A ball screw pushes and pulls on a motor's rotor with up to 330 N, and this part removes the end play of the two bearings and takes the forward thrust. Take the housing's front face as zero. An aluminium thread M15 x 0.5, its mouth chamfered 0.5 mm deep, runs from there to 3.5 mm, and behind it opens a bearing seat of 22 mm. The bearing's front lies at about 5.1 mm; its outer ring, from 20.4 to 21.6 mm across, may be touched, but its shield, set 0.3 mm back, and its inner ring may not. An 8 mm screw turns through the middle. The part goes in from the bearing's side, is turned from the front in steps of a few hundredths of a millimetre, and is then locked for good. 2,000 are needed a year.

Turning a fine thread gives the small steps: with 0.5 mm pitch, 20° moves the ring 0.03 mm. It is turned in brass C360, which cuts cleanly and runs in an aluminium thread without seizing.

The thread is 2.8 mm long, of which about 2.3 mm engages. Behind it a flange of 21.5 mm, 1.3 mm thick, reaches the bearing's outer ring. A recess 19 mm across and 0.3 mm deep keeps the rest of the face off the shield and inner ring. The flange stands 0.3 mm behind the housing's floor, which gives room to adjust. If the thread ever failed, the flange would land on that floor and still hold the rotor.

The flange face has to be square to the thread, or it would tilt the bearing, so it is faced with the ring held by its thread. The 9.3 mm bore clears the screw by 0.65 mm all round. Two holes, 1.5 mm across and 2 mm deep, take a pin spanner from the front.

The model, in OpenSCAD:

```openscad
// Preload ring. z runs from its face toward the bearing.

$fn = 96;
eps = 0.01;

EDGE = 0.3;
DRILL_POINT = 140;
PILOT_H = 2;
FRONT_BELL_H = 8;
PILOT_Z = FRONT_BELL_H + PILOT_H;
FRONT_SEAT_Z = 6.5;
RECESS_D = 19;  // the ring bears on the bearing's outer ring only
RECESS = 0.3;
RING_THREAD = 15;
RING_BORE = 9.3;
PIN_HOLE_D = 1.5;
PIN_HOLE_DEPTH = 2;
PIN_CIRCLE = 12;
RING_FLANGE_D = 21.5;
RING_FLANGE_T = 1.3;
RING_RELIEF_D = 14.3;
RELIEF_W = 1;
RING_TRAVEL = 0.3;
RING_NOSE_L = PILOT_Z - FRONT_SEAT_Z + RING_TRAVEL;
RING_L = RING_NOSE_L + RING_FLANGE_T;

function lean(height, draft) = height * tan(draft);

// A solid of revolution about z from [diameter, z] corners.
module turned(profile) {
    rotate_extrude()
        polygon([for (p = profile) [p[0] / 2, p[1]]]);
}

// A blind hole with its drill point, running down from z = 0.
module drilled(d, depth) {
    turned([[0, eps], [d, eps], [d, -depth], [0, -depth - lean(d / 2, 90 - DRILL_POINT / 2)]]);
}

relief = RING_NOSE_L - RELIEF_W;
floor_z = RING_L - RECESS;

module ring() {
    difference() {
        turned([
            [RING_BORE, 0], [RING_THREAD - 2 * EDGE, 0], [RING_THREAD, EDGE], [RING_THREAD, relief],  // M15 x 0.5
            [RING_RELIEF_D, relief], [RING_RELIEF_D, RING_NOSE_L],
            [RING_FLANGE_D, RING_NOSE_L], [RING_FLANGE_D, RING_L],
            [RECESS_D, RING_L], [RECESS_D, floor_z], [RING_BORE, floor_z]
        ]);
        for (a = [0, 180])
            rotate(a)
                translate([PIN_CIRCLE / 2, 0, 0])
                    rotate([180, 0, 0])
                        drilled(PIN_HOLE_D, PIN_HOLE_DEPTH);  // for a pin spanner
    }
}

ring();
```
